Under the work table of a small robot a fixed dust strip covers the guide rail, and the table must be carried past it on both sides; this is the spacer on one side, 600 a year. Measured from the strip's centre line and the top of the saddle that carries the table, the strip reaches 50 mm out and 16 mm up, and the table's underside lies 19 mm up; two M4 screws from table to saddle, 40 mm apart along the travel, and a 4 mm dowel midway pass 56.5 mm out. A jammed head can press 370 N down on one side and lift the other with 60 N, and the drive pulls each side with 68 N.

The height is settled at 19, which leaves the table 3 mm above the strip. Length and thickness are mine.

I make it 10 thick, centred on the screws. That leaves 1.5 mm to the strip's side and 2.75 mm of metal beside each 4.5 screw hole. At 70 long it reaches 15 beyond each screw, so the drive's pull, 68 × 19 = 1.3 N m, tips it very little. Pressing is no concern: 370 N on 700 mm² is about 0.5 MPa.

It is milled from 6061-T6 bar, because top and bottom must be parallel and all spacers under one table equally high. The middle hole is reamed 0.03 over the dowel, so the dowel slides through and locates saddle, spacer and table in one go. Anodising keeps the visible sides from marking.

The part in build123d (millimetres):

```python
"""Cheek: the spacer between saddle and table.

Origin on the saddle's top, midway between the screws and so 56.5 out from the strip's centre line; x along the travel, z up.
"""

from functools import cache
from build123d import *

CLEAR = {3: 3.4, 4: 4.5, 5: 5.5, 6: 6.6, 8: 9.0}
LEAD_IN = 0.4
SLIDING = 0.03
UP = (0, 0, 0)
DOWN = (180, 0, 0)


def pair(half, middle=0):
    return middle - half, middle + half


def facing(way, xs, ys, zs):
    """A grid of places whose z axis points out of the face."""
    xs, ys, zs = (v if isinstance(v, tuple) else (v,) for v in (xs, ys, zs))
    return [Location((x, y, z), way) for x in xs for y in ys for z in zs]


CHEEK_L = 70
CHEEK_T = 10
CHEEK_H = 19
CHEEK_PITCH = 40
TABLE_DOWEL = (4, 30)


def block(x, y, z, mode=Mode.ADD):
    """A box between limits."""
    with Locations([(sum(x) / 2, sum(y) / 2, sum(z) / 2)]):
        Box(abs(x[1] - x[0]), abs(y[1] - y[0]), abs(z[1] - z[0]), mode=mode)


def turned(profile, places=(Pos(),), mode=Mode.ADD):
    """A profile of (diameter, z) revolved about the z axis of each place."""
    section = Face(Wire.make_polygon([(d / 2, 0, z) for d, z in profile]))
    with Locations(*places):
        add(Solid.revolve(section, 360, Axis.Z), mode=mode)


def rod(d, z, places=(Pos(),), mode=Mode.ADD):
    turned([(0, z[0]), (d, z[0]), (d, z[1]), (0, z[1])], places, mode)


def drill(places, d, depth):
    rod(d, (-depth, 0), places, Mode.SUBTRACT)


def seat(places, d, depth):
    """A bore with a lead-in chamfer."""
    turned([(0, 0), (d + 2 * LEAD_IN, 0), (d, -LEAD_IN), (d, -depth), (0, -depth)], places, Mode.SUBTRACT)


@cache
def make_cheek():
    with BuildPart() as cheek:
        block(pair(CHEEK_L / 2), pair(CHEEK_T / 2), (0, CHEEK_H))
        drill(facing(UP, pair(CHEEK_PITCH / 2), 0, CHEEK_H), CLEAR[4], CHEEK_H)
        seat([Location((0, 0, 0), DOWN)], TABLE_DOWEL[0] + SLIDING, CHEEK_H)
    return cheek.part


result = make_cheek()
```
